- Needed: 240 a year, one in each wheel of a hand-pushed scanner.
- Job: keep the inner rings of two wheel bearings apart while they are clamped endways, and let the axle be pushed through without fishing for the hole.
- Bearings: 608 (8 × 22 × 7 mm), inner ring about 12.5 mm over its shoulder. They sit against shoulders in the hub, 10 mm apart.
- Hub: turns round this part, with a 19 mm bore between the bearings.
- Axle: 7.99 mm, with a 0.4 mm chamfer, fitted last, when the spacer is shut in and out of sight.
- An M5 screw at each end of the axle clamps the rings and the spacer. The spacer stands still while the hub turns.
- Some damp may get past the bearing seals.

Shut in between two bearings, a plain sleeve would drop to the bottom of the 19 mm hub bore and block the axle. So this one has a collar, 18.6 mm across and 4 mm long, at its middle. It can sag only 0.2 mm off centre. The 0.3 mm lead-in at each end of the bore and the axle's own 0.4 mm chamfer pick that up.

The sleeve is 10 mm long, the same as the distance between the hub's shoulders, so clamping puts no side load on the balls. At 11 mm across it touches only the inner rings, and the collar ends 3 mm short of each bearing.

The bore is 8.1 mm. Once the axle is in, it centres the spacer to about 0.05 mm, and the collar runs clear of the turning hub.

It is round throughout, so it is turned from bar. 303 stainless machines freely and stands the damp.

The model, in CadQuery:

```python
"""Inner spacer."""

import cadquery as cq

LEAD_IN = 0.3
PLAY = 0.1
HUB_L = 24
BEARING_BORE = 8
BEARING_W = 7
INNER_SPACER_D = 11
SPACER_COLLAR = (18.6, 4)


def seat(part, end, d, depth):
    """A reamed hole with its lead-in."""
    return part.faces(end).workplane().cskHole(d, d + 2 * LEAD_IN, 90, depth=depth)


(collar_d, collar_l), length = SPACER_COLLAR, HUB_L - 2 * BEARING_W
collar = (
    cq.Workplane("XY")
    .workplane(offset=(length - collar_l) / 2)
    .circle(collar_d / 2)
    .extrude(collar_l)
)
spacer = (
    cq.Workplane("XY")
    .circle(INNER_SPACER_D / 2)
    .extrude(length)
    .edges("%CIRCLE")
    .chamfer(0.2)
    .union(collar)
)
for end in ("<Z", ">Z"):
    spacer = seat(spacer, end, BEARING_BORE + PLAY, length / 2)

result = spacer
```
